The shelves of our field rover's instrument rack need a member that spans the rack from side to side. One design should serve all seven places, which makes 14 a year.

Measure y from the rack's centre plane. At every place the member ends between two uprights or lengthwise rails of 30 x 30 slotted profile, with 8 mm slots, whose facing sides are at y = ±345. Each has a 6.5 mm cross hole on the member's axis. A panel lies 15 mm above that axis. Shelves are screwed down along it every 100 mm, a ledge only at y = ±200, and one place has no screws.

The hardest-worked one takes 450 N at its middle when the rover hits a bump. The members must go in after the uprights stand, and must be movable in height later. Outdoor use, dry weather.

Shelves, a ledge and a place without screws call for a bar without fixed holes. Slotted 30 x 30 profile in 6063-T6 takes a slot nut anywhere along its top, so one piece fits all shelves.

It is sawn to 690 mm, face to face between its neighbours, and both ends are tapped M8, 20 mm deep. The end screws are put in loosely first. Their heads slide along the uprights' slots, so the bar comes down from above after the uprights stand, and a key through the 6.5 mm holes locks it at any level that has such a hole. Between lengthwise rails the heads slide in from a rail's open end. Where uprights close both ends, the bar and its two rails are joined first and come down together.

At 450 N in the middle: 450 × 690 / 4 = 77,600 N mm, over a section modulus of 1,805 mm³, gives 43 MPa. The sag is about 1.6 mm in the bump and a third of that at rest. A lighter section would still carry this, but its slots wouldn't match the uprights.

CAD program (OpenSCAD, mm):

```openscad
// Cross rail. Drawn along z from 0, which is y = -345 in the rack; the rack's centre plane is at z = 345, and x points up.

$fn = 96;
eps = 0.01;

BAR = 30;
HALF_BAR = BAR / 2;
BAR_CORNER = 2;
SLOT = 8.2;
LIP = 2.1;
CAVITY = 16.5;
CORE = 11;
CORE_HOLE = 6.8;
WEB = 1.6;
VOID = 3.9;
VOID_PITCH = 23.2;
END_THREAD = 20;  // M8 in a bar's end, for a centre screw whose head lies in the next bar's slot
DECK_W = 750;
CROSS_L = DECK_W - 2 * BAR;

module slot_section() {
    shoulder = CAVITY / 2 + WEB / sqrt(2);
    floor_y = CORE / 2 - WEB / sqrt(2);
    half = [
        [HALF_BAR + eps, SLOT / 2],
        [HALF_BAR - LIP, SLOT / 2],
        [HALF_BAR - LIP, CAVITY / 2],
        [shoulder, CAVITY / 2],
        [CORE / 2, floor_y]
    ];
    polygon(concat(half, [for (i = [len(half) - 1 : -1 : 0]) [half[i][0], -half[i][1]]]));
}

module profile_section() {
    difference() {
        offset(r = BAR_CORNER)
            square(BAR - 2 * BAR_CORNER, center = true);
        for (a = [0 : 90 : 270])
            rotate(a)
                slot_section();
        for (x = [-1, 1], y = [-1, 1])
            translate([x * VOID_PITCH / 2, y * VOID_PITCH / 2])
                square(VOID, center = true);
        circle(d = CORE_HOLE);
    }
}

length = CROSS_L;

difference() {
    linear_extrude(height = length, convexity = 10)
        profile_section();
    translate([0, 0, -eps])
        cylinder(r = 4, h = END_THREAD + eps);
    translate([0, 0, length - END_THREAD])
        cylinder(r = 4, h = END_THREAD + eps);
}
```
